- Finger control for a block plane's depth of cut, at the rear of the tool.
- Datum: the end face that seats on the screw's collar; sizes run rearward from it.
- Screw: 9.5 mm collar, then a knurled 5.1 mm spigot 10 mm long, pressed into this piece.
- A sheet tail 2 mm thick, with an 8 mm hole, must turn freely next to the collar with 0.15 mm end play. This piece must push it forward.
- Torque: up to 0.7 N m by thumb and finger, sometimes with oily hands.
- Thrust on the tail: up to 545 N.
- Room: at most 20 mm long and 30 mm across, so that fingers pass below it.
- 20,000 a year.

All the faces are round about one axis, so the knob is turned from brass bar, then knurled and polished. Brass cuts freely and needs no plating against damp.

The front is a neck 7.5 mm across and 2.15 mm long. This length sets the end play on the 2 mm tail. Behind it a 9.5 mm shoulder catches the edge of the 8 mm hole.

The bore is reamed to 5 mm for 10.5 mm, which gives 0.1 mm of interference on the spigot. A 4.8 mm pilot runs 1 mm deeper to give the reamer room.

The rim is 24 mm across and 5.5 mm wide with a diamond knurl. At 0.7 N m the fingers pull with 0.7 / 0.012 = 58 N at the rim. A 12 mm hub and a cone set the rim back from the tail, and the whole knob is 17.2 mm long.

CAD program (FreeCAD, mm):

```python
"""Depth knob."""

from math import atan2, cos, radians, sin, tan

import FreeCAD as App
import Part
from FreeCAD import Vector

LEAD_IN = 0.2  # countersink of tapped and reamed holes
KNOB_D, KNOB_RIM, KNOB_CHAMFER, KNOB_TEETH, KNURL = 24, 5.5, 0.5, 50, 0.5
SLIDE_T = 2
COLLAR_D = 9.5
NECK_D = 7.5
END_PLAY = 0.15
DEPTH_HUB, DEPTH_RIM_Z, DEPTH_CROWN = [(COLLAR_D / 2, 0), (COLLAR_D / 2, 1), (5.5, 1), (6, 1.5), (6, 6)], 9, 0.5
DEPTH_BORE = 5
DEPTH_BORE_L = 10.5
NECK_L = SLIDE_T + END_PLAY

ORIGIN, X_AXIS, Z_AXIS = Vector(0, 0, 0), Vector(1, 0, 0), Vector(0, 0, 1)


def drilled(d, depth, drill_d, drill_depth):
    """A blind hole up from z = 0 with the drill's point; it is countersunk, and has the smaller drill beyond."""
    r = drill_d / 2
    points = [
        (0, 0),
        (d / 2 + LEAD_IN, 0),
        (d / 2, LEAD_IN),
        (d / 2, depth),
        (r, depth),
        (r, drill_depth),
        (0, drill_depth + r / tan(radians(59))),
        (0, 0),
    ]
    profile = Part.makePolygon([Vector(x, 0, z) for x, z in points])
    return Part.Face(profile).revolve(ORIGIN, Z_AXIS, 360)


def knob(hub, rim_z, rim_d, rim_h, crown, teeth, leans, hole):
    """A hub, a cone, a knurled rim and a crowned face; two leans give a diamond knurl."""
    rim, top, c = rim_d / 2, rim_z + rim_h, KNOB_CHAMFER
    crown_r = ((rim - c) ** 2 + crown**2) / (2 * crown)
    half = atan2(crown, rim - c)  # half the angle of the crown's arc
    points = [
        (0, top + crown),
        (0, 0),
        *hub,
        (rim - c, rim_z),
        (rim, rim_z + c),
        (rim, top - c),
        (rim - c, top),
    ]
    outline = Part.makePolygon([Vector(x, 0, z) for x, z in points])
    arc = Part.Arc(
        Vector(rim - c, 0, top),
        Vector(crown_r * sin(half), 0, top + crown - crown_r * (1 - cos(half))),
        Vector(0, 0, top + crown),
    )
    profile = Part.Wire([*outline.Edges, arc.toShape()])
    blank = Part.Face(profile).revolve(ORIGIN, Z_AXIS, 360).cut(hole)
    for lean in leans:
        length = rim_h + 2
        groove = Part.makeBox(KNURL, KNURL, length, Vector(-KNURL / 2, -KNURL / 2, -length / 2))
        groove.rotate(ORIGIN, Z_AXIS, 45)
        groove.rotate(ORIGIN, X_AXIS, lean)
        groove.translate(Vector(rim, 0, rim_z + rim_h / 2))
        grooves = [groove.rotated(ORIGIN, Z_AXIS, 360 * i / teeth) for i in range(teeth)]
        blank = blank.cut(grooves)
    return blank.removeSplitter()


DEPTH_KNOB = [(NECK_D / 2, 0), (NECK_D / 2, NECK_L), *[(r, z + NECK_L) for r, z in DEPTH_HUB]], NECK_L + DEPTH_RIM_Z, KNOB_D, KNOB_RIM, DEPTH_CROWN
DEPTH_HOLE = DEPTH_BORE, DEPTH_BORE_L, DEPTH_BORE - 0.2, DEPTH_BORE_L + 1

result = knob(*DEPTH_KNOB, KNOB_TEETH, (30, -30), drilled(*DEPTH_HOLE))
Part.show(result)
```
